- Closes the round housing of a gimbal joint and carries a circuit board on its inside.
- Datum: the housing's axis and the face of its mouth.
- The mouth is bored to 72.2 mm, 3.4 mm deep, with a 0.6 mm lead-in.
- Six standoffs with M2.5 threads stand on a 61 mm circle, 60° apart. They end 0.5 mm outside the mouth's face (1 mm on one housing in three, whose board has no sensor).
- The board is 42 mm across. Its back must lie level with the mouth's face, as its sensor reads a magnet deeper in the housing. A 0.5 mm insulating pad goes behind the board. Its three M2 screws sit at radius 17.5 mm, at 42°, 180° and 305° from a standoff, anticlockwise as seen from inside the housing.
- The board's heat must get out; dust and spray must stay out.
- It comes off for service.
- 150 a year.

The board needs a heat path and the bore needs a round seal, so the cap is turned from 6061 aluminium, then drilled in a jig.

Its floor is 1.2 mm thick and rests on the standoffs. That places the inside 0.5 mm outside the mouth, and the pad brings the board's back level with it. The outer face stands 1.7 mm proud, with a 1 mm bevel round its edge.

A lip, 3.7 mm high, enters the bore with 0.1 mm of play all round and carries a 70 × 1 mm O-ring. The groove's floor is 70.5 mm across, so the ring has 0.85 mm of room and is squeezed by 15%. Sealing on the bore leaves the standoffs free to set the height. The lip is 1.8 mm thick, which keeps about 1 mm of metal behind the groove.

The O-ring does not guard the screws. Six holes of 2.7 mm and three of 2.2 mm go through the floor inside it, each 0.2 mm wider than its screw, and a dry head on bare metal would let spray creep through. All nine screws therefore go in with neutral-cure silicone sealant under their heads; this kind gives off no acid that would attack the board. The six that hold the cap are wiped clean and get it anew after each service, and it has a day to cure before the gimbal meets spray.

The part in build123d (millimetres):

```python
"""Drum cap. z = 0 is the face of the housing's mouth, and z points into the housing."""

import math
from build123d import *

M2_CLEAR = 2.2
M25_CLEAR = 2.7
CAP_D, CAP_T, CAP_PROUD, CAP_SCREW_R, CAP_BOSS_D, CAP_BOSS_H = 72, 1.2, 1.7, 30.5, 30, 13
CAP_LIP = 3.7
CAP_LIP_T = 1.8
CAP_GROOVE_D = 70.5
CAP_GROOVE_W = 1.5
CAP_SEAL_AT = 1.75
BOARD_HOLE_R = 17.5
BOARD_HOLE_ANGLES = (42, 180, 305)


def polar(radius, angle):
    return radius * math.cos(math.radians(angle)), radius * math.sin(math.radians(angle))


def ring_of(radius, count, start=0):
    return [polar(radius, start + 360 / count * k) for k in range(count)]


def half_section(*points):
    """Half of a round piece's section, as (radius, height)."""
    with BuildSketch(Plane.XZ, mode=Mode.PRIVATE) as half:
        with BuildLine():
            Polyline(*points, close=True)
        make_face()
    return half.sketch


BOARD_HOLES = [polar(BOARD_HOLE_R, angle) for angle in BOARD_HOLE_ANGLES]
CAP_HOLES = ring_of(CAP_SCREW_R, 6)
boss = False

rim, root, inside = CAP_D / 2, CAP_GROOVE_D / 2, CAP_T - CAP_PROUD
seal_from, seal_to, lip = CAP_SEAL_AT - CAP_GROOVE_W / 2, CAP_SEAL_AT + CAP_GROOVE_W / 2, inside + CAP_LIP
middle = [(0, inside), (0, -CAP_PROUD)]
if boss:
    r, low = CAP_BOSS_D / 2, -CAP_PROUD - CAP_BOSS_H
    middle = [(r - CAP_T, inside), (r - CAP_T, low + CAP_T), (0, low + CAP_T), (0, low), (r - 0.8, low), (r, low + 0.8), (r, -CAP_PROUD)]
with BuildPart() as lid:
    revolve(half_section((rim - 1, -CAP_PROUD), (rim, 1 - CAP_PROUD), (rim, seal_from), (root, seal_from), (root, seal_to), (rim, seal_to), (rim, lip),
                         (rim - CAP_LIP_T, lip), (rim - CAP_LIP_T, inside), *middle), Axis.Z)
    with Locations(CAP_HOLES):  # these screws and the board's go in with sealant under their heads
        Hole(M25_CLEAR / 2)
    with Locations(BOARD_HOLES):
        Hole(M2_CLEAR / 2)

result = lid.part
```
